A small ball-screw slide needs a base that stands on a dry laboratory bench and holds two 80 mm wide end plates 200 mm apart, each by four M5 screws at 20 mm pitch, 10 mm above the bench. A 15 mm thick bearing plate stands on it, 20 mm above the bench, with its middle 33.5 mm from the motor end; two 5 mm dowels 40 mm apart locate that plate and two M5 screws 60 mm apart hold it down from below, all centred across the width. A stalled motor pushes the bearing plate along the slide with 2,000 N, a 3.5 mm sensor lead needs a sheltered way along the rear side, and 50 bases a year must need no die of their own.

Stock 20 x 80 mm slotted profile in 6063-T6 already has most of what is asked. I saw it, mill it to 200 mm and anodise it clear.

- Its four 4.2 mm core holes lie at 20 mm pitch and half height, so M5 threads 14 mm deep in both ends take the end plates.
- The rear slot is 6.2 mm wide at its mouth and shelters the lead.
- The hold-down screws pass through the outer cores. Counterbores of 9 mm go in 6.1 mm from below, so the heads seat on solid metal and not on the slots' thin lips.
- The dowel holes, 5.02 mm, fall between the cores, where the top skin is 1.8 mm thick. At a stall each dowel presses on it with 1,000/(5 x 1.8) = 111 MPa, friction ignored. 6063-T6 bears that.

The model, in CadQuery:

```python
"""Base. Its length runs along z from the motor end at z = 0; y points up, and the bench lies at y = -10."""

import cadquery as cq

TAP_DRILL = {2: 1.6, 2.5: 2.05, 3: 2.5, 4: 3.3, 5: 4.2, 6: 5.0}
CLEARANCE = {2.5: 2.9, 3: 3.4, 4: 4.5, 5: 5.5, 6: 6.6}
COUNTERBORE = {2.5: 5, 3: 6, 4: 7.5, 5: 9}
WIDTH = 80
BASE_L, BASE_H, BASE_R = 200, 20, 1.5  # 20-series slot 6 profile, 20 x 80
CELL = 20
CELLS = [(k - 1.5) * CELL for k in range(4)]
SLOT_HALF = [(3.1, -1), (3.1, 1.8), (5.5, 1.8), (5.5, 3.4), (2.8, 6.1)]  # half width, depth
VOID_HALF = [(2.8, -8.2), (2.8, -6.1), (6.1, -2.8), (6.1, 2.8), (2.8, 6.1), (2.8, 8.2)]  # between the cells
DIE_R = 0.4
BASE_TAP = 14  # M5 in the core holes
SUPPORT_AT = 26
SUPPORT_T = 15
SUPPORT_MIDDLE = SUPPORT_AT + SUPPORT_T / 2
SUPPORT_FEET, SUPPORT_HEAD_DEPTH = (CELLS[0], CELLS[-1]), SLOT_HALF[-1][1]  # two M5 from below, their heads on the base's solid cores
DOWELS = (-CELL, CELL)
DOWEL_SLIP = 5.02


def base_section():
    half = [(w, BASE_H / 2 - d) for w, d in SLOT_HALF]
    slot = [(-x, y) for x, y in half] + half[::-1]
    void = VOID_HALF + [(-x, -y) for x, y in VOID_HALF]
    turns = [(x, turn) for x in CELLS for turn in (0, 180)] + [(CELLS[0], 90), (CELLS[-1], -90)]
    return (
        cq.Sketch()
        .rect(WIDTH, BASE_H)
        .push([cq.Location((x, 0, 0), (0, 0, 1), turn) for x, turn in turns])
        .polygon(slot + slot[:1], mode="s")
        .reset()
        .push([(x, 0) for x in (-CELL, 0, CELL)])
        .polygon(void + void[:1], mode="s")
        .reset()
    )


cores = [(x, 0) for x in CELLS]
base = (
    cq.Workplane("XY")
    .placeSketch(base_section())
    .extrude(BASE_L)
    .edges("|Z and (not ((<X or >X) and (<Y or >Y)))")
    .fillet(DIE_R)
    .edges("|Z and ((<X or >X) and (<Y or >Y))")
    .fillet(BASE_R)
)

# core holes, opened for the taps at both ends
base = (
    base.copyWorkplane(cq.Workplane("XY", origin=(0, 0, BASE_L)))
    .pushPoints(cores)
    .hole(TAP_DRILL[5], BASE_L)
    .copyWorkplane(cq.Workplane("XY", origin=(0, 0, BASE_L)))
    .pushPoints(cores)
    .hole(5, BASE_TAP)
    .faces("<Z")
    .workplane(origin=(0, 0, 0))
    .pushPoints(cores)
    .hole(5, BASE_TAP)
)

# support screws from below, dowels from above
base = (
    base.copyWorkplane(cq.Workplane("XZ", origin=(0, -BASE_H / 2, 0)))
    .pushPoints([(x, SUPPORT_MIDDLE) for x in SUPPORT_FEET])
    .cboreHole(CLEARANCE[5], COUNTERBORE[5], SUPPORT_HEAD_DEPTH, BASE_H)
    .copyWorkplane(cq.Workplane("ZX", origin=(0, BASE_H / 2, 0)))
    .pushPoints([(SUPPORT_MIDDLE, x) for x in DOWELS])
    .hole(DOWEL_SLIP, BASE_H / 2)
)

result = base
```
